This is the top of a hand-held radio control for a bed towing robot; 100 a year, with no budget for moulds. Datum: the centre of the case's rim, z up, mm.

- Case: 46 × 149 outside, corner radius 8, wall 2.5, open for 74 below the rim. Pillars at (±16.5, ±68) end at the rim and take 2.9 × 9.5 tapping screws from above.
- Joystick at the centre: body 36 × 36 and 24 deep, its top face tapped M3 at (±14, ±14), with a Ø30 collar 3 high that should end flush with the outside.
- Circuit board, 36 × 116 × 1.6, with 3.2 holes at (±13, ±53). It belongs on this part, components down, so that joystick and board come out together. It has to clear the joystick's body.

The control is held all day, sometimes dropped, and wiped with disinfectant.

With no mould to pay for, I print it in PA12 powder, which is tough enough for drops and allows long posts and deep recesses in one piece. It is painted, so that it wipes clean.

The lid is a shallow tray, 12 mm high, that continues the case's outline and 2.5 mm wall. Its top is 3 mm thick, equal to the joystick's collar, which comes up flush through a 30.6 mm hole. The top edge is rounded by 2 mm for the hand.

The joystick's body then reaches 15 mm below the rim. Four 6.5 mm posts hang down to 20 mm below it, so the board passes under the body with 5 mm to spare. Their 2.2 mm pilot holes take tapping screws.

The case screws sit in 6.2 mm recesses on a 3 mm seat. The 9.5 mm screws thus reach 6.5 mm into the case's pillars.

CAD program (CadQuery, mm):

```python
"""Pendant lid."""

import cadquery as cq

PENDANT = (46, 149)
LID_H = 12
CASE_R = 8
CASE_WALL = 2.5
LID_SCREWS = [(x, y) for x in (-16.5, 16.5) for y in (-68, 68)]
RADIO_DROP = 20
RADIO_HOLES = [(x, y) for x in (-13, 13) for y in (-53, 53)]
STICK_SCREWS = [(x, y) for x in (-14, 14) for y in (-14, 14)]
CLEARANCE = {3: 3.4, 4: 4.5, 5: 5.5, 6: 6.6, 8: 9, 10: 11}
PILOT_D = 2.2
LID_T = 3
LID_SEAT = 3

room = (
    cq.Workplane("XY")
    .rect(PENDANT[0] - 2 * CASE_WALL, PENDANT[1] - 2 * CASE_WALL)
    .extrude(LID_H - LID_T)
    .edges("|Z")
    .fillet(CASE_R - CASE_WALL)
)
screw_posts = cq.Workplane("XY").pushPoints(LID_SCREWS).circle(9.5 / 2).extrude(LID_H - LID_T)
radio_posts = (
    cq.Workplane("XY", origin=(0, 0, -RADIO_DROP))
    .pushPoints(RADIO_HOLES)
    .circle(6.5 / 2)
    .extrude(RADIO_DROP + LID_H - LID_T)
)

lid = (
    cq.Workplane("XY")
    .rect(*PENDANT)
    .extrude(LID_H)
    .edges("|Z")
    .fillet(CASE_R)
    .faces(">Z")
    .edges()
    .fillet(2)
    .cut(room)
    .union(screw_posts)
    .union(radio_posts)
)

lid = lid.faces("<Z").workplane(origin=(0, 0, 0)).pushPoints(RADIO_HOLES).hole(PILOT_D, 9)
lid = (
    lid.faces(">Z")
    .workplane(origin=(0, 0, 0))
    .pushPoints(LID_SCREWS)
    .cboreHole(3.2, 6.2, LID_H - LID_SEAT)
)
lid = lid.faces(">Z").workplane(origin=(0, 0, 0)).hole(30.6)
lid = lid.faces(">Z").workplane(origin=(0, 0, 0)).pushPoints(STICK_SCREWS).hole(CLEARANCE[3])

result = lid
```
